- Backs a peristaltic pump's silicone tube against its rollers, yielding to suit different walls. 10,000 a year.
- Datum: rotor axis, X towards this part, Z from the housing's front. Millimetres.
- Four rollers, 90° apart, reach R16.5 between R17.5 discs at Z 1.3 and 13.3.
- Tube: at Z 7, up to 5 outside, always shut by a roller. Gap 1.28 to 1.6, never under 1.1.
- Slides along X between ABS walls 33.4 apart, 35.4 behind forward stops at X 15.3. Floor Z 2, ceiling Z 13, rear stops X 24, all within Y ±15.2; beside them the way is clear to the rear wall, X 26.35.
- Two springs, 5 outside, Y ±12, Z 7, fill X 15.3 to 24 at rest; 34 N together in work.
- Above each, a tongue 7 wide, Z 9.6 to 10.7, reaches X 19.1; below, a ring 6.4 wide, to Z 4.3, reaches X 21.2.
- One roller can press 42° off centre.
- Wiped with water or ethanol, 0 to 40 °C.

One track must suit several tube walls, so the whole block slides on its springs. Acetal runs on the ABS walls without grease, though a roller 42° off centre pushes it sideways with 34 x tan 42° = 31 N. It is injection moulded and drawn along its travel, which keeps draft and parting line off the track. The two blind holes in its top, 3.7 across and 1 deep, lie across that draw, so the mould needs a slide for them.

The R18 track is centred at X -1.6. Pushed back 1.6 mm, it is concentric with the rotor and leaves 18 - 16.5 = 1.5 mm. Its 96° exceeds the 90° roller pitch, so the next roller shuts the tube before the last lets go. R6 ends ease the squeeze on and off.

Lips standing 1.1 mm above the track meet the rollers before a thin tube is crushed. 

Side rails catch the wall steps at Z 7, level with springs and tube, so the load does not tip the block. The back face at X 21 allows 3 mm of travel.

The model, in build123d:

```python
"""Track block."""

from build123d import *

WALL = 2
TAPER, DRAFT = 1, 0.5  # of the central coring; of the outside, the rails and the other pockets
PLAY = 0.2
SLIDE = 0.3
STOP_X = 15.3
GUIDE_Y = 17.7
TUBE_Z = 7  # the plane of the tube, and of the springs and rails
BLOCK_X, BLOCK_W, BLOCK_Z, BLOCK_TRAVEL = (8, 21), 33.3, (2.1, 12.6), 3
RAIL, RAIL_TAIL = (2, 5), 2.2  # section; how far the rails run on behind the block
TRACK_X, TRACK_R, TRACK_W = -1.6, 18, 7.8  # pushed back by -TRACK_X, the track is concentric and 1.5 off the rollers
TRACK_ARC, RUN_OUT_R = 96, 6  # of full squeeze; beyond it the track curves away from the rollers
LIP = 1.1  # the least gap: the rollers meet the lips before they crush a thin tube
SEAT_X, SEAT_Y, SEAT_R, SEAT_WALL = 24.4, 12, 2.1, 1.1
BLOCK_STOP = BLOCK_X[1] + BLOCK_TRAVEL  # ribs and seats end here
SEATS = [(SEAT_X, SEAT_Y), (SEAT_X, -SEAT_Y)]
SOCKET_TOP = 4.3  # under the springs the seats are full rings
TONGUE_Z = 9.6
TONGUE_T = 1.1
TONGUE_W = 7
BLOCK_HOLES, BLOCK_HOLE_D = [(14.6, y, BLOCK_Z[1]) for _, y in SEATS], 3.7
BLOCK_HOLE_DEEP, BLOCK_HOLE_TAPER = 1, 20  # they end above the track
SPRING_X = 15.3
BLOCK_SPRING = {"wire": 0.7, "outer": 5, "active_coils": 5, "free_length": 10.2, "fitted_length": BLOCK_STOP - SPRING_X}


def level(z):
    return Plane.XY.offset(z)


def block_pockets():
    """From the block's back: coring, and on each side room for a spring, the seat's tongue over it and the seat's ring under it."""
    back, (low, top) = BLOCK_X[1], BLOCK_Z
    with BuildPart() as pockets:
        with BuildSketch(Plane.YZ.offset(back)), Locations((0, (low + top) / 2)):
            RectangleRounded(13, top - low - 2 * WALL, 1)
        extrude(amount=TRACK_X + TRACK_R + WALL - back, taper=TAPER)
        for width, z0, z1, end in ((BLOCK_SPRING["outer"], SOCKET_TOP, TONGUE_Z + PLAY, SPRING_X),
                                   (TONGUE_W, TONGUE_Z - PLAY / 2, TONGUE_Z + TONGUE_T + SLIDE / 2, SPRING_X + 0.5),
                                   (2 * (SEAT_R + SEAT_WALL), 0, SOCKET_TOP + PLAY, back - BLOCK_TRAVEL)):
            with BuildSketch(Plane.YZ.offset(back)), Locations((0, (z0 + z1) / 2)), GridLocations(2 * SEAT_Y, 0, 2, 1):
                Rectangle(width + 2 * PLAY, z1 - z0)
            extrude(amount=end - back, taper=DRAFT)
    return pockets.part


(front, back), (low, top) = BLOCK_X, BLOCK_Z
rear, half = Plane.YZ.offset(back), TRACK_W / 2
with BuildPart() as block:
    with BuildSketch(rear), Locations((0, (low + top) / 2)):
        Rectangle(BLOCK_W, top - low)
    extrude(amount=front - back, taper=DRAFT)
    # rails that run on the guide walls and stop at their steps
    for end in (STOP_X, back + RAIL_TAIL):
        with BuildSketch(rear), Locations((0, TUBE_Z)), GridLocations(2 * GUIDE_Y - PLAY - RAIL[0], 0, 2, 1):
            Rectangle(*RAIL)
        extrude(amount=end - back, taper=DRAFT)
    # two lips that keep the tube on the track; the upper one is bevelled to clear the rotor's flange
    with BuildSketch(Plane.XZ), Locations((TRACK_X, 0)):
        Polygon((0, 0), (TRACK_R - LIP, 0), (TRACK_R - LIP, top - 0.5), (TRACK_R - LIP + 2, top + 0.5), (0, top + 0.5), align=None)
    revolve(axis=Axis((TRACK_X, 0, 0), (0, 0, 1)), mode=Mode.SUBTRACT)
    # the track between them, with a lead-in and a run-out
    with BuildLine(level(TUBE_Z)) as path:
        arc = CenterArc((TRACK_X, 0), TRACK_R, -TRACK_ARC / 2, TRACK_ARC)
        JernArc(arc @ 1, arc % 1, RUN_OUT_R, -60)
        JernArc(arc @ 0, -(arc % 0), RUN_OUT_R, 60)
    with BuildSketch(Plane.XZ), Locations((TRACK_X + TRACK_R, TUBE_Z)):
        Polygon((0, -half), (0, half), (-3, half + 0.6), (-3, -half - 0.6), align=None)
    sweep(path=path.wire(), mode=Mode.SUBTRACT)
    add(block_pockets(), mode=Mode.SUBTRACT)
    with BuildSketch(*[Plane(at) for at in BLOCK_HOLES]):
        Circle(BLOCK_HOLE_D / 2)
    extrude(amount=-BLOCK_HOLE_DEEP, taper=BLOCK_HOLE_TAPER, mode=Mode.SUBTRACT)

result = block.part
```
